Growers fill our drone's 22 L spray tank through a wide neck, wearing wet gloves. Design the lid. Datum: the neck's rim, z up.

The neck has a 90 mm bore and an outside thread of 108 mm with 4 mm pitch that runs 23 mm down from the rim. A flat 2 mm rubber seal, 90 mm inside and 104 outside, lies on the rim and wants about 0.3 mm of squeeze. The pump draws up to 8 L/min, so air must get in but no liquid out. For that we buy an umbrella valve that snaps into an 8 mm hole in a 3 mm wall and needs a flat of 22 mm across. It lets the air in through a 2 mm passage in its own stem, so the lid needs no air holes round it.

The lid should start easily, close in about three turns and survive pesticides, sun and being dropped. 600 a year.

Polypropylene resists the chemicals and takes a knock. Plain, it goes brittle in the sun, so it must be a black grade with UV stabiliser. The lid is moulded with a plain, drafted bore and its thread is cut afterwards, since 600 a year wouldn't repay an unscrewing core.

The ceiling is at z = 1.7, which squeezes the 2 mm seal by 0.3. The thread ends at z = -12, so the lid is home three turns after it catches. Below that the skirt is plain to z = -26 and 0.3 mm or more larger in radius than the neck. It slips over first and roughly squares the lid up. With 14 mm of skirt on the neck, its play of 0.3 to 0.45 mm a side still lets the lid tilt by about 3°, and one pitch across the neck, 4 mm in 108 or 2°, is enough to cross the thread. So turn the lid backwards until it drops, then close it.

For wet gloves there are eight groups of three ribs round the rim, which bring it to about 122 mm across. The top is 3 mm thick, stiffened by a raised ring and four low ribs. In the middle a hollow dome, 25 mm wide, lifts the valve 8 mm above the top. Its wall is 3 mm with an 8 mm hole, and the valve's stem has room beneath, away from the sloshing liquid.

The part in CadQuery (millimetres):

```python
"""Filler cap. The origin lies on the filler's rim."""

import math
import cadquery as cq

DRAFT = 1
FILLER_D = 108
FILLER_PITCH = 4
FILLER_TURNS = 3
SEAL_SEAT = 1.5
THREAD_DEPTH = 0.54  # of the pitch

GASKET_T = 2
CAP_CEILING, CAP_SKIRT, CAP_GRIP = GASKET_T - 0.3, -26, -13
CAP_THREAD = -FILLER_TURNS * FILLER_PITCH  # below it the skirt is plain, and guides the cap onto its thread


def cap_bore(r, pitch, mouth, floor, blank):
    """From the floor to the mouth: the seal's seat and the thread, or the moulding's drafted bore."""
    minor, step = r - THREAD_DEPTH * pitch, floor + math.copysign(SEAL_SEAT, mouth - floor)
    return [(minor - 0.6, floor), (minor - 0.25, mouth)] if blank else [(minor, floor), (minor, step), (r, step), (r, mouth)]


blank = False

r, top = FILLER_D / 2, CAP_CEILING + 3
profile = [
    *cap_bore(r, FILLER_PITCH, CAP_THREAD, CAP_CEILING, blank),
    (r + 0.3, CAP_THREAD), (r + 0.45, CAP_SKIRT), (r + 2.8, CAP_SKIRT), (r + 3.2, CAP_GRIP), (r + 2.8, top),
    (47, top), (46.6, top + 4), (44.4, top + 4), (44, top),
    (13, top), (12.4, top + 8), (4, top + 8), (4, top + 5), (9.6, top + 5), (10, CAP_CEILING),
]
part = cq.Workplane("XZ").polyline(profile).close().revolve(360, (0, 0), (0, 1))

grips = (
    cq.Workplane("XY", origin=(0, 0, CAP_GRIP))
    .pushPoints([(r + 4, y) for y in (-6, 0, 6)])
    .rect(5.5, 2.6)
    .extrude(top - CAP_GRIP, taper=DRAFT)
)
for i in range(8):
    part = part.union(grips.rotate((0, 0, 0), (0, 0, 1), 45 * i))

for s in (-1, 1):  # a thumb flat on each side of the skirt
    flat = (
        cq.Workplane("YZ", origin=(s * (r + 2), 0, 0))
        .polyline([(15, CAP_SKIRT), (10, CAP_SKIRT + 7), (-10, CAP_SKIRT + 7), (-15, CAP_SKIRT)])
        .close()
        .extrude(3 * s)
    )
    part = part.cut(flat)

ribs = (
    cq.Workplane("XY", origin=(0, 0, top))
    .polarArray(28.5, 45, 360, 4)
    .rect(34, 2.2)
    .extrude(3, taper=2)
)
part = part.union(ribs)

result = part
```
